A drone's arm folds up through 90 degrees by hand on this pivot, and in flight the pivot helps to carry the rotor's thrust.

The moving half has two ears, 50 mm over their outer faces, with 41.2 mm between them. A fixed block 41 mm wide stands between the ears. All holes are 6 H7 and in line. Outside the ears there is room for a 10 mm circle on the pin's axis; next to it comes the handle of the pin that locks the folded arm. The pin must go in from one side, stay in without clamping the ears together, and come out with hand tools when an arm is changed. An M4 button-head screw, 8 mm long with a locking patch, and a washer 9 mm across and 0.8 thick are stocked for this.

Thrust puts 820 N across the pin, shared by both ears. It works outdoors in rain. Yearly need: 480.

Rain and a sliding fit call for a metal that needs no plating, so I turn the pin from 303 stainless, which machines well, and passivate it.

The shank is 5.95 mm, which gives 0.05 to 0.06 mm of play in the 6 H7 holes: free to turn by hand. A 10 x 2 mm head stops it at one ear. The other end is tapped M4 for the screw and washer. The shank is 50.2 mm long, 0.2 more than the ears, so the washer tightens against the pin and the fold stays free. With a plain round head nothing would keep the pin from turning with the screw, so the head has two milled flats, 8 mm apart over its full height, for a spanner.

The thread is 9 mm deep and passes under one shear face, which is the weakest place. There the ring between 5.95 and 4 mm has 15 mm². Half the load, 410 N, gives 27 MPa. Chamfers of 0.3 mm lead the pin in.

CAD program (build123d, mm):

```python
"""Hinge pin."""

import math
from functools import cache
from build123d import *

SOCKET_W = 50
PIN_LEAD_IN = 0.3
HINGE_D, HINGE_HEAD_D, HINGE_HEAD_T, HINGE_L = 5.95, 10, 2, SOCKET_W + 0.2
HINGE_THREAD = (9, 12)
HINGE_FLATS = 8  # across the head, for a spanner that holds the pin while its screw is turned
PITCH = {3: 0.5, 4: 0.7, 5: 0.8}
RISING = (Align.CENTER, Align.CENTER, Align.MIN)
HANGING = (Align.CENTER, Align.CENTER, Align.MAX)
FLIP = Rot(180, 0, 0)


@cache
def tapped(m, thread, depth):
    """A blind tapped hole below z = 0: the thread, the rest of the drilled hole and the drill's point."""
    core = (m - PITCH[m]) / 2
    with BuildPart() as hole:
        with BuildSketch(Plane.XZ):
            Polygon((0, 0), (0, -depth - core / math.tan(math.radians(59))), (core, -depth), (core, -thread), (m / 2, -thread), (m / 2, 0), align=None)
        revolve(axis=Axis.Z)
    return hole.part


with BuildPart() as pin:
    Cylinder(HINGE_HEAD_D / 2, HINGE_HEAD_T, align=RISING)
    Cylinder(HINGE_D / 2, HINGE_L, align=HANGING)
    ends = pin.edges().filter_by(GeomType.CIRCLE).sort_by(Axis.Z)
    chamfer([ends[0], ends[-1]], PIN_LEAD_IN)
    with GridLocations(0, HINGE_FLATS + HINGE_HEAD_D, 1, 2):
        Box(HINGE_HEAD_D, HINGE_HEAD_D, HINGE_HEAD_T, align=RISING, mode=Mode.SUBTRACT)
    with Locations(Pos(0, 0, -HINGE_L) * FLIP):
        add(tapped(4, *HINGE_THREAD), mode=Mode.SUBTRACT)

result = pin.part
```
